Two of a toy quadcopter's four rotors turn anticlockwise, seen from above; this is their propeller. 100,000 a year, plus spares.

Datum: the motor's top face, on its axis.
- The face is 8 mm across. The shaft is 1.5 mm in diameter and stands 1.9 mm high.
- Two M2 threads, 2.1 mm deep, lie 2.5 mm each side of the axis.
- Screws are M2 x 4, with heads 4 mm across and 1.6 mm high.
- The foam opening round the propeller is 78 mm across.

Duty:
- lift 0.45 N in a hover, with at least half as much again in reserve;
- up to 19,900 rpm; motor torque 4.5 mN m continuous, 6.5 peak.

A parent changes it with a small screwdriver and must be able to tell it from the clockwise kind. The arm it belongs on has one small raised dot.

I choose 70 mm and four blades: that leaves 4 mm to the foam and spreads the lift over a large disc. The blades are widest, 10.4 mm, at 15 mm radius. Their slope falls from about 27 degrees there to 16 at 29 mm, which keeps the pitch near 50 mm. The reserve of lift has to be proved on a stand.

Each blade weighs about 0.3 g with its middle at 18 mm radius. At 19,900 rpm it pulls with 23 N, about 3 MPa at the root, so plain ABS will do. The blades don't overlap from above, and a two-part injection mould forms them.

The hub has a 2 mm floor, which lets the screws enter the motor by 2 mm. Their heads lie in a slot, 0.4 mm below the hub's top. Three crush ribs in the bore centre it on the shaft. One raised pip on the hub matches the dot on the arm.

CAD program (CadQuery, mm):

```python
"""Propeller CCW."""

import math
import cadquery as cq

DRAFT = 1
RIB_PRESS, RIB_HIGH = 0.08, 0.14  # three crush ribs centre a bore on its shaft: interference on the diameter, and their height
PROP_D, BLADES, HUB_D, HUB_H, HUB_FLOOR = 70, 4, 11, 4, 2
PIPS, PIP_D, PIP_H = {1: 1, -1: 2}, 1.1, 0.4  # for each spin: as many pips on the hub as on the arm that takes it
BLADE_EDGE, BLADE_BEVEL, BLADE_CAMBER = 0.8, 0.3, 0.3
BLADE = [(4.5, 4.4, 2.2, 2.1, 1.7), (7, 6, 3.5, 2.5, 1.55), (10, 8.4, 4.7, 2.9, 1.4), (15, 10.4, 5.2, 3.2, 1.3), (22, 10, 3.9, 3.3, 1.15),
         (29, 7.6, 2.2, 3.1, 1.05), (33, 5, 1.2, 2.9, 1), (PROP_D / 2, 2.2, 0.5, 2.8, 1)]
SHAFT_D = 1.5
MOTOR_HEAD_D = 4
MOTOR_CLEAR_D = 2.2
MOUNT_PCD = 5
MOUNT_HOLES = (45, 225)


def on_circle(d, angles):
    return [(d / 2 * math.cos(a), d / 2 * math.sin(a)) for a in map(math.radians, angles)]


def ribbed_bore(d, depth):
    """A bore whose three crush ribs centre it on a shaft of that diameter."""
    crest = (d - RIB_PRESS) / 2
    ribs = cq.Workplane("XY").polarArray(crest + 2 * RIB_HIGH, 0, 360, 3).circle(2 * RIB_HIGH).extrude(depth)
    return cq.Workplane("XY").circle(crest + RIB_HIGH).extrude(depth).cut(ribs)


def even(rows, count):
    """Rows at even steps, on curves that pass through the given ones and never overshoot them."""
    steps = [math.hypot(b[0] - a[0], max(abs(v - u) for u, v in zip(a[1:], b[1:]))) for a, b in zip(rows, rows[1:])]
    rates = [[(v - u) / h for u, v in zip(a, b)] for a, b, h in zip(rows, rows[1:], steps)]
    slopes = [rates[0], *([2 * p * q / (p + q) if p * q > 0 else 0 for p, q in zip(a, b)] for a, b in zip(rates, rates[1:])), rates[-1]]
    ends, out = [sum(steps[:k]) for k in range(len(steps) + 1)], []
    for i in range(count):
        s = i * ends[-1] / (count - 1)
        k = min(sum(end <= s for end in ends), len(steps)) - 1
        t, h = (s - ends[k]) / steps[k], steps[k]
        out.append([(1 + 2 * t) * (1 - t) ** 2 * a + t * (1 - t) ** 2 * h * p + t * t * (3 - 2 * t) * b + t * t * (t - 1) * h * q
                    for a, b, p, q in zip(rows[k], rows[k + 1], slopes[k], slopes[k + 1])])
    return out


def blade_line(r, wide, rise, z, lift, bow):
    """Three points across a blade, from the trailing to the leading edge."""
    return [cq.Vector(r, -wide / 2, z - rise / 2 + lift), cq.Vector(r, 0, z + lift + bow), cq.Vector(r, wide / 2, z + rise / 2 + lift)]


def blade_section(r, wide, rise, z, thick):
    """A cambered section with bevelled edges."""
    bow, inner = BLADE_CAMBER * wide / 10, 1 - 2 * BLADE_BEVEL / wide
    back, face = (
        cq.Edge.makeSpline(
            blade_line(r, inner * wide, inner * rise, z, s * BLADE_EDGE / 2, bow + s * (thick - BLADE_EDGE) / 2),
            parameters=[0, 1, 2],
        )
        for s in (1, -1)
    )
    tail, _, nose = blade_line(r, wide, rise, z, 0, bow)
    return cq.Wire.assembleEdges([
        back,
        cq.Edge.makeLine(back.endPoint(), nose),
        cq.Edge.makeLine(nose, face.endPoint()),
        face,
        cq.Edge.makeLine(face.startPoint(), tail),
        cq.Edge.makeLine(tail, back.startPoint()),
    ])


spin = 1

blade = cq.Workplane(obj=cq.Solid.makeLoft([blade_section(*row) for row in even(BLADE, 14)]))

propeller = cq.Workplane("XY").circle(HUB_D / 2).extrude(HUB_H, taper=DRAFT)
for i in range(BLADES):
    propeller = propeller.union(blade.rotate((0, 0, 0), (0, 0, 1), i * 360 / BLADES))

propeller = (
    propeller.copyWorkplane(cq.Workplane("XY", origin=(0, 0, HUB_H)))
    # T-mount, with the screws' heads sunk
    .slot2D(MOUNT_PCD + MOTOR_HEAD_D + 0.3, MOTOR_HEAD_D + 0.3, MOUNT_HOLES[0])
    .cutBlind(HUB_FLOOR - HUB_H)
    .pushPoints(on_circle(MOUNT_PCD, MOUNT_HOLES))
    .hole(MOTOR_CLEAR_D)
    .cut(ribbed_bore(SHAFT_D, HUB_FLOOR))
)

pips = (
    cq.Workplane("XY", origin=(0, 0, HUB_H))
    .pushPoints(on_circle(HUB_D - 3.4, [a + 90 for a in MOUNT_HOLES[:PIPS[spin]]]))
    .circle(PIP_D / 2)
    .extrude(PIP_H, taper=15)
)

result = propeller.union(pips)
```
